Each finger's air line on a rehabilitation glove has to end somewhere: in an 11 mm long block near the fingertip, closed by this part. From the block's open end face, a bellows' neck enters 3 mm, with a 6.5 mm bore, a 0.6 mm wall and a flare over its inner half, and is clamped in a 7.8 mm hole. The far wall's inner face is 9.8 mm from that end face, and the floor is 6.5 mm below the air line. The part must seal from -50 to +110 kPa, pass up to 11 N to the far wall and keep the bellows from twisting. Make 100,000 a year.

A closed end and a thrust stop can be one piece, so I run the plug right across the block. It is 10 mm long, from 0.5 mm outside the open face to within 0.3 mm of the far wall. Pressure pushes it that last bit, and its blunt 5.7 mm end then bears on the wall: 11 N over 25 mm² is 0.4 MPa.

The neck's seat is 6.9 mm, a 6% stretch, and an 8 mm cone behind it wedges the flare against the block's wall when vacuum pulls. The bore is blind. It is 4.2 mm under the seat and about 3 mm further in, and it stops 1.5 mm short of the end, so the walls of seat and waist stay near 1.4 mm and one core pin forms it.

At the closed end a 5.5 mm wide foot stands 0.1 mm off the floor and stops twist. Moulded acetal suits a small, stiff part with this much detail.

The model, in CadQuery:

```python
"""End plug. Pressure pushes it against the block's far wall.

The origin is on the air line, in the middle of the block's length: the open end face is at x = -5.5, the floor at z = -6.5."""

import math
import cadquery as cq

FINE_DRAFT = 0.6
BLOCK_L = 11
BLOCK_WALL = 1.2
AIR_Z = 7.8  # the air passage over the cloth
BASE_T = 1.3
NECK_L = 3
FLARE_X = 1.5
SPIGOT_D, SPIGOT_PROUD, CONE_D, WAIST_D, SPIGOT_BORE, AIR_BORE = 6.9, 0.5, 8, 5.7, 4.2, 3
FOOT_T = 1.4  # a foot keeps each spigot but the inlet's, and so its bellows, from twisting


def lean(height, angle=FINE_DRAFT):
    return height * math.tan(math.radians(angle))


def spun(outline):
    """Revolves an outline of (length, radius) about the x axis."""
    return cq.Workplane("XY").polyline(outline).close().revolve(360, (0, 0, 0), (1, 0, 0))


def cored_bore(mouth, floor, d):
    """A drafted bore along x, of that diameter at its floor."""
    return spun([(mouth, 0), (mouth, d / 2 + lean(abs(floor - mouth))), (floor, d / 2), (floor, 0)])


face = -BLOCK_L / 2
tip = face - SPIGOT_PROUD
cone = face + FLARE_X + 1
end = BLOCK_L / 2 - BLOCK_WALL - 0.3

# From the lead-in just outside the block, under the bellows' neck and over the cone, to the waist
body = spun([
    (tip, 0),
    (tip, (SPIGOT_D - 0.8) / 2),
    (face + 0.1, SPIGOT_D / 2),
    (cone - 0.4, SPIGOT_D / 2),
    (cone, CONE_D / 2),
    (cone + 0.4, CONE_D / 2),
    (cone + 0.9, WAIST_D / 2),
    (end, WAIST_D / 2),
    (end, 0),
])

foot_h = AIR_Z - BASE_T - 0.1
foot = (
    cq.Workplane("YZ", origin=(end - FOOT_T, 0, 0))
    .center(0, -foot_h / 2)
    .rect(WAIST_D - 0.2, foot_h)
    .extrude(FOOT_T)
)

# Wide under the bellows' neck and narrow in the waist, so that the wall stays even
result = (
    body.union(foot)
    .cut(cored_bore(tip, face + NECK_L - 0.5, SPIGOT_BORE))
    .cut(cored_bore(face, end - 1.5, AIR_BORE - 0.2))
)
```
